- Guide at the top of a hose mast. An 8 mm air hose and a 6 mm cable come up the mast, bend over and hang down through this part to a gripper that turns by 180°.
- The mast's top is 50 wide and 20 deep, with two M5 threads 30 apart on its middle line.
- The lines must hang 43 in front of the mast's rear face, side by side, and move a little with every turn.
- They must not chafe.
- Load: the weight of the lines, a few newtons.
- Two a year.

Moving lines want a smooth, soft edge, and the load is next to nothing, so the cap is a plate of acetal. At two a year it is laser cut from 8 mm sheet and drilled.

The outline is 54 × 64 with 4 mm corners: it covers the mast and reaches forward past the lines. One 22 mm hole, centred 43 from the rear edge, takes both. Side by side they need about 16 mm, which leaves room to shift as the gripper turns. The hole keeps 12 mm from the mast's front face, or 9 mm at its rounded rims, so the hanging lines do not rub on metal, and 10 mm of plate remains in front, or 7 mm where the rims are rounded.

A plainly drilled hole would miss the smooth edge: both its rims would be square, and the lines would chafe on them with every turn. So both rims get a 3 mm radius with a rounding cutter, which leaves 2 mm of straight bore between them.

Two 5.5 mm holes, 30 apart and 10 from the rear edge, take the M5 screws.

The model, in build123d:

```python
"""Mast cap. Origin over the mast's rear edge."""

from build123d import *

UP = (0, 0, 1)
CLEAR = {4: 4.5, 5: 5.5, 6: 6.6, 8: 9, 10: 11, 12: 13.5, 16: 17.5}  # ISO 273 medium
HANGING = (Align.CENTER, Align.CENTER, Align.MAX)
SLIDE_Y = 20
HEAD_T = 15
MAST_SIZE = (50, 20, 320)
MAST_POST_L = 82
MAST_CAP, MAST_CAP_BOLTS, HOSE_WAY, HOSE_RIM = (54, 64, 8), (-15, 15), 22, 3
HOSE_Y = -120


def drill(points, out, diameter, depth):
    """Holes into the face that looks toward out. A hole of a thread's size is tapped."""
    with Locations(*[Plane(origin=p, z_dir=out) for p in points]):
        Cylinder(diameter / 2, depth, align=HANGING, mode=Mode.SUBTRACT)


MAST_Y = SLIDE_Y - HEAD_T - MAST_POST_L

with BuildPart() as cap:
    with BuildSketch():
        RectangleRounded(*MAST_CAP[:2], 4, align=(Align.CENTER, Align.MAX))
    extrude(amount=MAST_CAP[2])
    drill([(x, -MAST_SIZE[1] / 2, MAST_CAP[2]) for x in MAST_CAP_BOLTS], UP, CLEAR[5], MAST_CAP[2])
    drill([(0, HOSE_Y - MAST_Y, MAST_CAP[2])], UP, HOSE_WAY, MAST_CAP[2])
    fillet([e for e in edges().filter_by(GeomType.CIRCLE) if round(2 * e.radius) == HOSE_WAY], HOSE_RIM)  # the lines move on both rims

result = cap.part
```
